A 3.5 mm galvanised 7x7 rope has to be anchored in a zinc casting at each end of a bike lock, and this piece joins the two, 600,000 a year. The casting offers a plain socket 12.5 mm deep, 7.1 mm across at the floor and 7.6 mm at the mouth, in a wall 10.8 mm across that can be squeezed inward after fitting. The rope is stripped of its jacket inside the socket, pulls with 1,500 N and may bend sharply where it leaves the mouth, and rain can get in there.

The piece must flow tight round the rope without cracking, so it is soft steel, S235: a length of tube, zinc plated and swaged on the bare end. Swaging closes the voids between the wires, which brings the rope from 3.5 to 2.7 mm. The 12.5 mm length, about 3.6 rope diameters, uses the whole socket.

The outside tapers from 7.0 to 7.5 mm, like the socket. A taper that widens toward the mouth holds nothing against a pull, so the swaging dies also form two grooves, 0.3 mm deep and 1.5 mm wide, near the mouth. The socket's wall is crimped into them. The ledges offer about 13 mm² together, so 1,500 N bears with some 113 MPa on the zinc.

At the mouth the bore opens in a 2 mm radius, so the rope bends over a round steel edge. The swage's grip on the rope still needs a pull test.

The model, in FreeCAD:

```python
"""Ferrule. Swaged solid on the bare end of the rope, which leaves it over a bell mouth."""

from math import radians, tan

import FreeCAD as App
import Part
from FreeCAD import Vector

SWAGED_ROPE_D = 2.7
FERRULE_D, FERRULE_L, BELL_R = 7, 12.5, 2  # as swaged
CRIMPS, CRIMP, CRIMP_W = (8.9, 11.2), 0.3, 1.5  # grooves in the ferrule: places, depth, width
SOCKET_DRAFT = 1.1
CORNER = 0.3


def ferrule_r(z):
    """The ferrule tapers like the cast socket."""
    return FERRULE_D / 2 + z * tan(radians(SOCKET_DRAFT))


def crimp_line():
    """Points of the grooved end of the ferrule, on which the socket is closed."""
    groove = (0, -CRIMP_W / 2), (CRIMP, CRIMP - CRIMP_W / 2), (CRIMP, CRIMP_W / 2 - CRIMP), (0, CRIMP_W / 2)
    return [*[(ferrule_r(at + z) - depth, at + z) for at in CRIMPS for depth, z in groove], (ferrule_r(FERRULE_L), FERRULE_L)]


def rims(shape, radius, z):
    """Circular edges of the given radius at height z."""
    return [
        e
        for e in shape.Edges
        if isinstance(e.Curve, Part.Circle)
        and abs(e.Curve.Radius - radius) < 1e-4
        and abs(e.Curve.Center.z - z) < 1e-4
    ]


r = SWAGED_ROPE_D / 2

points = [(r, 0), (FERRULE_D / 2, 0), *crimp_line(), (r, FERRULE_L), (r, 0)]
section = Part.Face(Part.makePolygon([Vector(x, 0, z) for x, z in points]))

result = section.revolve(Vector(0, 0, 0), Vector(0, 0, 1), 360)
result = result.makeFillet(2 * CORNER, rims(result, FERRULE_D / 2, 0))
result = result.makeFillet(BELL_R, rims(result, r, FERRULE_L))

Part.show(result)
```
